Inside a small robot's head, one bracket must hold the face screen upright and carry the computer behind it.

Origin: the screen's centre, in the plane where its four spacers end; x across, y up, z to the rear.

- Screen: 230 g, M2.5 screws at x ±78.5, y ±57.5, entering from the rear. Its HDMI and USB leads leave to the rear, at x 62, y 17 and x 59, y −16.
- Platform: top face at y −82, M3 inserts at x ±55, z 17.4 and 53.4.
- Computer: 45 g, board 85 × 56 mm, holes for 2.2 mm screws at x −39 and 19, y ±24.5. Its memory card sticks out to x −45, reaches 1.4 mm in front of the board, and must slide out toward −x.

People poke the face. About 9 N tips the robot, so allow 10 N to the rear at y 43. Air must reach the computer from below. Quantity: one.

A poke at the top of the screen bends the bracket where it rises from its feet, so weak layers there are a risk. Sintered PA12 has none to speak of, and one part needs no tool.

The front is a 3 mm frame, 168 × 126 mm, with windows for air and the screen's leads. Two feet, 4.6 mm thick and 60 mm long, stand on the platform. Ribs 2.5 mm thick run from the feet up behind the frame and are 7.5 mm deep with it. At y −48, 10 N × 91 mm acts on two ribs with a modulus of 47 mm³: 19 MPa, under half of PA12's strength.

Four 6 mm posts hold the computer 12 mm behind the front face, so its card passes 3 mm over the rib.

The screen's holes lie up to 195 mm apart, and prints shrink unevenly. They are 3.2 mm wide, which gives the M2.5 screws 0.7 mm of room.

The part in CadQuery (millimetres):

```python
"""Screen carrier. Stands on the head platform with the screen in front and the computer behind"""

import cadquery as cq

SIDES = (1, -1)  # toward +x, then toward -x


def four(x, y, middle=(0, 0)):
    """The corners of a rectangle of half sizes x and y."""
    return [(middle[0] + i * x, middle[1] + j * y) for i in SIDES for j in SIDES]


WALL = 2.0  # printed shells
M3_FREE = 3.4
PILOT_22 = 1.8
HEAD_BOTTOM = 385
PCB_T = 1.6
SCREEN_Y = -77
SCREEN_Z = 473
SCREEN_T = 6
SCREEN_HOLES, SPACER, CARRIER_T = four(78.5, 57.5), 8, 3
SCREEN_HOLE_D = 3.2  # in screen, spacers and carrier; M2.5 screws leave room for the prints' shrinkage
CARRIER_Y = SCREEN_Y + SCREEN_T + PCB_T + SPACER
COMPUTER_LIFT = CARRIER_T + 9  # its microSD card slides out over the carrier's rib
HEADER_X = -10
HEADER_Y = 24.5
COMPUTER_HOLES = four(29, HEADER_Y, (HEADER_X, 0))  # Raspberry Pi, 58 x 49
PLATFORM_Z, PLATFORM_T, FOOT_T = HEAD_BOTTOM + WALL, 4, 4.6
PLATFORM_TOP = PLATFORM_Z + PLATFORM_T
FOOT_HOLES, FOOT_L = [(s * 55, y) for s in SIDES for y in (-44, -8)], 60


def block(x, y, z):
    """A box between three pairs of limits."""
    return cq.Workplane("XY", origin=(min(x), min(y), min(z))).box(
        abs(x[1] - x[0]), abs(y[1] - y[0]), abs(z[1] - z[0]), centered=False
    )


def both(half):
    return -half, half


def panel(x, y, radius):
    """A rounded plate between two pairs of limits."""
    return block(x, y, (0, CARRIER_T)).edges("|Z").fillet(radius)


foot = PLATFORM_TOP - SCREEN_Z
feet = [(x, y - CARRIER_Y) for x, y in FOOT_HOLES]

carrier = panel(both(84), both(63), 5).union(block(both(62), (foot, -50), (0, CARRIER_T)))
for x, y in (((-75, -50), both(52)), ((50, 75), both(52)), (both(40), (30, 55)), (both(40), (-72, -30)), (both(40), both(19))):
    carrier = carrier.cut(panel(x, y, 5))
for s in SIDES:
    carrier = carrier.union(block((s * 44, s * 62), (foot, foot + FOOT_T), (0, FOOT_L)))

# ribs that take a push on the screen down to the feet
rib = [
    (foot + 1, 1),
    (60, 1),
    (60, CARRIER_T),
    (20, CARRIER_T + 4.5),
    (-48, CARRIER_T + 4.5),
    (foot + FOOT_T, FOOT_L),
    (foot + 1, FOOT_L),
]
for x in (-46.5, 44):
    carrier = carrier.union(cq.Workplane("YZ", origin=(x, 0, 0)).polyline(rib).close().extrude(2.5))

carrier = (
    carrier
    .union(cq.Workplane("XY").pushPoints(COMPUTER_HOLES).circle(6 / 2).extrude(COMPUTER_LIFT))
    .cut(cq.Workplane("XY", origin=(0, 0, COMPUTER_LIFT - 8)).pushPoints(COMPUTER_HOLES).circle(PILOT_22 / 2).extrude(8))
    .cut(cq.Workplane("XY").pushPoints(SCREEN_HOLES).circle(SCREEN_HOLE_D / 2).extrude(CARRIER_T))
    .cut(cq.Workplane("XZ", origin=(0, foot, 0)).pushPoints(feet).circle(M3_FREE / 2).extrude(-FOOT_T))
)

result = carrier
```
